- Joins a track tensioner's sliding tube to the two arms that hold the idler wheel.
- Datum: the centre of the tube's rear end. The tube is 60 x 60 with a 4 mm wall.
- Two upright arms, each 12 thick, run rearward from the part. Their inner faces are 84 apart, and their roots are 52 high, centred on the tube.
- The idler, 240 across, turns between the arms on an axis 145 behind the datum and 17.5 above it.
- The tube slides in a sleeve 75 square outside and 62 inside. The part must stop it at the sleeve's end when it is drawn in.
- Full pull on the idler's axis: 14.8 kN forward and 11.1 kN down.
- Mud and stones; two per machine, 600 a year.

A flat plate across the tube's end takes both arms, which can be fillet welded. I drew it in S355, 120 x 64 x 15. The width leaves 6 mm outside each arm for its weld, and the height 2 mm above and below the tube. Being far wider than the 75 mm sleeve, the plate is also the inner stop. But the sleeve clears the tube by only 1 mm a side, and would stop on a fillet weld round it. So I have asked the tube's designer for a 3 mm bevel at 45 degrees round that end, which leaves 1 mm of its wall against the plate, and the weld that fills it is ground flush.

The wheel's rim comes within 145 - 120 = 25 mm of the tube, so 15 mm of plate leaves 10 for mud.

Strength is the doubtful point. Each arm pushes with 7.4 kN, 18 mm outside the tube: 133,200 / 2,400 = 55.5 MPa. It also twists the plate with 5.55 x 137.5 - 7.4 x 17.5 = 634 N m, about 155 MPa of shear. Together that is some 270 MPa, above S235's 235. So short a strip should be stiffer than this sum assumes, but I can't count on that. In S235 the plate would be about 15% over its yield at full pull, so it is cut from S355. That gives a factor of 355 / 270 = 1.3, and I still want strain gauges on the first one. The model below is only the plate's shape, without the tube's bevel or the welds.

The part in build123d (millimetres):

```python
"""Yoke. The origin is the centre of the tube's rear end; Z points rearward and X across the machine."""

from math import atan2, cos, tan
from build123d import *

def rounded(corners, inset=0):
    """A face from corners (x, y, edge): edge > 0 is a radius, edge < 0 a chamfer. Anticlockwise corners may be inset."""
    runs = []
    for before, here, after in zip(corners[-1:] + corners[:-1], corners, corners[1:] + corners[:1]):
        at, edge = Vector(*here[:2]), here[2] if len(here) > 2 else 0
        come, go = (at - Vector(*before[:2])).normalized(), (Vector(*after[:2]) - at).normalized()
        turn = atan2(come.cross(go).Z, come.dot(go))
        if inset:
            at += Vector(-come.Y - go.Y, come.X + go.X) * (inset / (1 + come.dot(go)))
            edge = max(edge - inset * (1 if turn > 0 else -1), 3)
        leg = edge * tan(abs(turn) / 2) if edge > 0 else -edge
        middle = [at + (go - come).normalized() * (edge / cos(turn / 2) - edge)] if edge > 0 else []
        runs.append([at - come * leg, *middle, at + go * leg])
    edges = []
    for run, following in zip(runs, runs[1:] + runs[:1]):
        if (run[0] - run[-1]).length > 1e-6:
            edges.append(Edge.make_three_point_arc(*run) if len(run) == 3 else Edge.make_line(*run))
        if (run[-1] - following[0]).length > 1e-6:
            edges.append(Edge.make_line(run[-1], following[0]))
    return Face(Wire(edges))


FORK_IN = 42
FORK_PLATE = 12
SLIDE = (60, 60, 4)
YOKE_PLATE = 15  # in S355, as S235 would yield at full pull


def oblong(length, width, radius):
    return [(x * length / 2, y * width / 2, radius) for x, y in ((-1, -1), (1, -1), (1, 1), (-1, 1))]


corners = oblong(2 * (FORK_IN + FORK_PLATE) + 12, SLIDE[0] + 4, 4)
thickness = YOKE_PLATE
holes = ()

with BuildPart() as piece:
    extrude(rounded(corners), thickness, dir=(0, 0, 1))
    for x, y, diameter in holes:
        with Locations((x, y, thickness)):
            Hole(diameter / 2)

result = piece.part
```
